The shin tube of an artificial leg, 30 mm across, slides into a steel neck under the knee. The neck is 34 mm outside with a 2 mm wall, slit lengthwise at the rear, and its plain outside is 34 mm long up from its lower end. Something must squeeze that neck on the tube so that it holds 50 N m of twist, and release it with one hex key from the leg's inner side, so that the foot's direction can be set. A soft foam cover begins about 27 mm behind the axis and can yield by a millimetre. Weight counts, sweat is present, and 300 a year are wanted.

I make a separate split ring, so the neck itself stays plain and round. Milled 7075-T6 gives the strength at a third of steel's weight, and anodising protects it from sweat.

The bore is 34.04 mm, so the ring slips on by hand. It is 17 mm high, half the plain neck, and sits at the lower end, where the slit neck gives most. The wall is 2 mm. An M5 screw at 6 N m pulls with about 6 kN, so the wall carries 6,000 / 34 = 176 MPa in plain tension, against a yield of 500; bending beside the lug comes on top, and it is the greater danger. The screw pulls 4.5 mm outside the middle of the wall, and those 27 N m would give 2,400 MPa if the wall took them alone. The lug must lean on the neck for most of that, so a first ring is to be tightened to 6 N m and checked for lasting bend and cracks. With a friction of 0.15 that could hold about 85 N m on the tube; the neck's stiffness takes some of it, so the grip is to be tested.

The rear lug is 14 mm wide with a 1.5 mm slit. The inner half has a clearance hole and the outer half the thread, so one key does the job without a nut. The lug ends 27.5 mm from the axis, and 3.5 mm radii blend it into the ring. On the plain lug the screw's 8.5 mm head can't sit flat: its edge lands on the inner radius, which stands 0.4 mm proud there. So a 9 mm spot face is cut round the clearance hole, 0.1 mm under the lug's side so that it cleans up all over. It leaves the ring's wall whole but cuts 0.7 mm into the inner radius, where the bending pulls hard, so its corner is rounded to 0.2 mm, and the first ring must be tightened and checked with it.

The part in build123d (millimetres):

```python
"""Clamp ring."""

import math
from build123d import *

LEAD = 0.5  # chamfers that lead a piece in
LUG_W = 14
LUG_R = 5
LUG_CORNER = 2
LUG_ROOT = 3.5
CLAMP_SCREW = 5
CLAMP_CLEAR = 5.5
SPOT_D = 9  # seats the screw's 8.5 mm head clear of the root radius
SPOT_DEPTH = 0.1  # under the lug's side, so that it cleans up
SPOT_CORNER = 0.2
SLIT = 1.5
RUNNING = 0.04  # play, added to the ring's bore
NECK_D = 34
RING_D = 38
RING_H = 17
RING_BORE = NECK_D + RUNNING
RING_LUG_X = -22.5


def round_discs(*discs):
    """A face whose edge runs anticlockwise round discs (x, y, radius). A negative radius is a hollow, 0 a corner."""
    spans = []
    for (ax, ay, ar), (bx, by, br) in zip(discs, discs[1:] + discs[:1]):
        way = math.atan2(by - ay, bx - ax) - math.acos((ar - br) / math.hypot(bx - ax, by - ay))
        out = Vector(math.cos(way), math.sin(way))
        spans.append((Vector(ax, ay) + out * ar, Vector(bx, by) + out * br))
    edges = []
    for (a, b), (c, _) in zip(spans, spans[1:] + spans[:1]):
        edges.append(Edge.make_line(a, b))
        if (c - b).length > 1e-6:
            edges.append(Edge.make_tangent_arc(b, b - a, c))
    return Face(Wire(edges))


def on_side(pivot, side, y):
    """A place at the given (x, z), y from the middle, whose z points out of that side (-1 inner, 1 outer)."""
    return Location(Plane((pivot[0], side * y, pivot[1]), x_dir=(1, 0, 0), z_dir=(0, side, 0)))


def clamp_hole(x, z):
    """Clearance on the inner side of a slit, with a spot face for the screw's head; thread on the outer."""
    with BuildPart() as hole:
        with Locations(on_side((x, z), -1, LUG_W / 2 - SPOT_DEPTH)):
            Cylinder(SPOT_D / 2, LUG_ROOT, align=(Align.CENTER, Align.CENTER, Align.MIN))
        fillet(hole.edges().filter_by(GeomType.CIRCLE).sort_by(Axis.Y)[-1], SPOT_CORNER)
        with Locations(on_side((x, z), -1, 0)):
            Cylinder(CLAMP_SCREW / 2, LUG_W)
            Cylinder(CLAMP_CLEAR / 2, LUG_W / 2, align=(Align.CENTER, Align.CENTER, Align.MIN))
    return hole.part


def lug_outline(diameter, x):
    """A ring's outline with a clamp lug at the rear."""
    root_y = LUG_W / 2 + LUG_ROOT
    root_x, end, y = -math.sqrt((diameter / 2 + LUG_ROOT) ** 2 - root_y**2) - 0.01, x - LUG_R + LUG_CORNER, LUG_W / 2 - LUG_CORNER
    return round_discs((0, 0, diameter / 2), (root_x, root_y, -LUG_ROOT), (end, y, LUG_CORNER), (end, -y, LUG_CORNER), (root_x, -root_y, -LUG_ROOT))


with BuildPart() as ring:
    extrude(lug_outline(RING_D, RING_LUG_X), RING_H)
    with Locations((0, 0, RING_H)):
        CounterSinkHole(RING_BORE / 2, RING_BORE / 2 + LEAD, RING_H, 90)
    Box(RING_D, SLIT, 2 * RING_D, align=(Align.MAX, Align.CENTER, Align.CENTER), mode=Mode.SUBTRACT)
    add(clamp_hole(RING_LUG_X, RING_H / 2), mode=Mode.SUBTRACT)

result = ring.part
```
